- Closes the open top of a small radio receiver's box on a wall-cleaning robot.
- Datum: the box's flat top rim, at the middle of the box.
- Rim: 97 × 64 mm outside, outer corners of 8 mm radius, 2.5 mm wide all round.
- It must keep water out, and come off when the receiver has to be changed.
- Nothing inside reaches up to the rim.
- Must let 2.4 GHz signals pass.
- Hose water; no load beyond a hand's touch.
- Two pieces a year cover the demand.

A flat plate is enough, since the box holds everything else. Sheet metal would screen the receiver. Acrylic lets the signal through, stands water, and a laser cuts it to shape with a clean edge and no tool.

I bed it in sealant and make it 95 × 62 mm, 1 mm smaller than the rim all round. The sealant then forms a fillet on the step that is left, which covers the joint's edge and gives a knife a way in when the cover has to come off. The plate still bears on 1.5 mm of the rim on every side. Its corners have a 7 mm radius, so the step stays even round them.

The sheet is 2 mm thick. There are no screws, so no holes that could leak or start a crack.

The part in CadQuery (millimetres):

```python
"""Radio cover."""

import cadquery as cq

RADIO_BOX = (97, 64, 42)
COVER_T = 2
BOX_R = 8


cover = (
    cq.Workplane("XY")
    .rect(RADIO_BOX[0] - 2, RADIO_BOX[1] - 2)
    .extrude(COVER_T)
    .edges("|Z")
    .fillet(BOX_R - 1)
)

result = cover
```
